This is the gear case of a robot vacuum's drive wheel, and also the arm on which the wheel swings down by 28°.

Datum: the centre of the motor's front face, which lies on the swing axis; gears outboard, wheel inboard. The motor, 24.4 × 30.8 mm, points inboard: boss 6.4, two M3 threads 17 apart. Gear axes lie at 15.5 and 33.5 mm on 2 mm pins, the wheel's axle at 53.1. Gear tip radii are 12.9, 14.8 and 15.9; the first two gears start 2.6 and 6 mm outboard. A cover closes the case at 11.5.

The axle's bearing is 6 × 13 × 5. The wheel's middle plane is 9.5 inboard; its cup, 18.5 wide, surrounds the bearing's housing down to 12.5. A cradle with a 29.1 bore, 22.5 to 25.5 inboard, carries the swing. A saddle of radius 18.8 over the axle stops the case.

Wheel load 14 N, torque 0.4 N m. Hair and dust. 200,000 a year.

Gear centres must hold under 0.4 N m, which is 26 N at the last gear's teeth, so the case is moulded in glass-filled nylon. The floor is 2 mm and the side walls are about 1.7.

The motor's sleeve doubles as the inner pivot. It tapers from 29.1 to 28.5 mm outside, for draft, and turns freely in the cradle. Two ribs along it stop 0.3 mm short of the cradle and limit end play. The boss hole centres the motor.

The bearing sits in a 17 mm boss that reaches 12 mm inboard, inside the wheel's cup. Its middle is then only 1 mm from the wheel's middle plane, so the 14 N hardly bends the axle. The seat is 12.94 mm for a press fit, and a 1 mm lip at its end keeps bearing and wheel from pulling out.

Raised bosses hold the gear pins and end 0.2 mm below the gears. The tool parts at the motor's face.

CAD program (build123d, mm):

```python
"""Wheel case. Gear case and swing arm; the motor's sleeve is its inner pivot."""

import math
from build123d import *

DRAFT = 0.6  # least draft of the mouldings
SIDES = (-1, 1)  # the two ways along an axis
STAGES = [(0.5, 12, 50), (0.6, 12, 48), (0.7, 12, 44)]
GEAR_A, GEAR_B, ARM = (sum(m * (a + b) / 2 for m, a, b in STAGES[:k]) for k in (1, 2, 3))
CASE_FLOOR = 2
MOTOR_370 = dict(d=24.4, length=30.8, shaft=2, boss=6.4, screws=17, thread=3, pinion=2.03)  # the face of the standard 370 frame, and the bore of its pinion
CASE_Y = 124.5
CASE_R = 14.6
CASE_END_R = 18.8
CASE_SPLIT = 11.5
SLEEVE_L = 27
CASE_SCREWS = [(-10.6, 0), (ARM + 15.2, 15.2), (ARM + 15.2, -15.2)]
WHEEL_BOSS = -12
WHEEL_BEARING = -11
SHAFT_COLLAR = (-6, -4)
CRADLE_IN = 102
PILOT = {2.6: 2.0, 2.2: 1.7}  # thread-forming screws


def polygon(*points, r=0):
    with BuildSketch() as s:
        Polygon(*points, align=None)
        if r:
            fillet(s.vertices(), r)
    return s.sketch


def rect(x0, x1, y0, y1, r=0):
    return polygon((x0, y0), (x1, y0), (x1, y1), (x0, y1), r=r)


def disc(x, y, d):
    with BuildSketch() as s:
        with Locations((x, y)):
            Circle(d / 2)
    return s.sketch


def hull(*circles):
    """The outline of a band laid round circles (x, y, r), which are given anticlockwise."""
    on = lambda c, a: (c[0] + c[2] * math.cos(a), c[1] + c[2] * math.sin(a))
    pairs = list(zip(circles, circles[1:] + circles[:1]))
    ways = [math.atan2(b[1] - a[1], b[0] - a[0]) - math.acos((a[2] - b[2]) / math.dist(a[:2], b[:2])) for a, b in pairs]
    with BuildSketch() as s:
        with BuildLine():
            for (a, b), way, turn in zip(pairs, ways, ways[1:] + ways[:1]):
                Line(on(a, way), on(b, way))
                ThreePointArc(on(b, way), on(b, way + (turn - way) % math.tau / 2), on(b, turn))
        make_face()
    return s.sketch


def paired(points):
    return [(x, side * y) for x, y in points for side in SIDES]


def discs(points, d):
    return [disc(x, y, d) for x, y in points]


def prisms(sketches, start, end, draft=DRAFT, plane=Plane.XY):
    """The sketches extruded from start to end; they narrow that way by the draft."""
    base, way, solids = plane.offset(start), plane.z_dir * (end - start), []
    for sketch in sketches if isinstance(sketches, list) else [sketches]:
        for face in sketch.faces():
            solid = Solid.extrude(base * face, way)
            walls = [f for f in solid.faces() if abs(f.normal_at().dot(plane.z_dir)) < 0.01]
            solids.append(solid.draft(walls, Plane(base.origin, z_dir=way), draft) if draft else solid)
    return solids


def pad(*how, **more):
    add(prisms(*how, **more))


def pocket(*how, **more):
    add(prisms(*how, **more), mode=Mode.SUBTRACT)


def turned(*profile, x=0, y=0):
    """A solid of revolution about an upright axis, from points (radius, z)."""
    return Pos(x, y) * Solid.revolve(Plane.XZ * polygon(*profile).face(), 360, Axis.Z)


def bores(points, d, mouth, end, lead=0.3):
    """Cored holes from mouth to end, with a lead-in."""
    way = math.copysign(1, end - mouth)
    return [turned((0, mouth), (d / 2 + lead, mouth), (d / 2, mouth + way * lead), (d / 2, end), (0, end), x=x, y=y) for x, y in points]


def pilots(points, size, mouth, end):
    """Drafted holes for thread-forming screws."""
    way, r = math.copysign(1, end - mouth), PILOT[size] / 2 + 0.05
    return [turned((0, mouth), (r + 0.3, mouth), (r, mouth + way * 0.3), (r - abs(end - mouth) * math.tan(math.radians(DRAFT)), end), (0, end), x=x, y=y) for x, y in points]


def face_screws(motor):
    return paired([(0, motor["screws"] / 2)])


def motor_seat(motor):
    """Cuts the holes for a motor's boss, which centres it, and for its face screws."""
    pocket([disc(0, 0, motor["boss"] + 0.1)] + discs(face_screws(motor), motor["thread"] + 0.3), 0, CASE_FLOOR, 0)


def wheel_case_outline(inset=0):
    return hull((0, 0, CASE_R - inset), (ARM, 0, CASE_END_R - inset))


with BuildPart() as p:
    pad(wheel_case_outline() + discs(CASE_SCREWS[1:], 7.2), 0, CASE_SPLIT)
    pocket(wheel_case_outline(1.7) - discs(CASE_SCREWS, 5.2), CASE_SPLIT, CASE_FLOOR)
    add(prisms(disc(0, 0, 2 * CASE_R - 0.1), 0, -SLEEVE_L) + prisms([rect(way * (CASE_R - 1), way * (CASE_R + 1.4), -0.9, 0.9) for way in SIDES], 0, CRADLE_IN + 0.3 - CASE_Y)
        + prisms(disc(ARM, 0, 17), 0, WHEEL_BOSS) + prisms(disc(GEAR_A, 0, 5), CASE_FLOOR, 2.4, 0) + prisms(disc(GEAR_B, 0, 5), CASE_FLOOR, 5.8))
    pocket(disc(0, 0, 24.8), 0, -SLEEVE_L, -DRAFT)
    motor_seat(MOTOR_370)
    add(bores([(ARM, 0)], 12.94, SHAFT_COLLAR[0], WHEEL_BEARING) + prisms(disc(ARM, 0, 13.54), SHAFT_COLLAR[0], CASE_FLOOR, -1.5)  # seat of a 686 bearing
        + prisms(disc(ARM, 0, 11), WHEEL_BOSS, WHEEL_BEARING, 0)  # its lip keeps the wheel on
        + bores([(GEAR_A, 0)], 1.98, 2.4, 0.9, 0.2) + bores([(GEAR_B, 0)], 1.98, 5.8, 2.6, 0.2) + pilots(CASE_SCREWS, 2.2, CASE_SPLIT, CASE_FLOOR), mode=Mode.SUBTRACT)

result = p.part
```
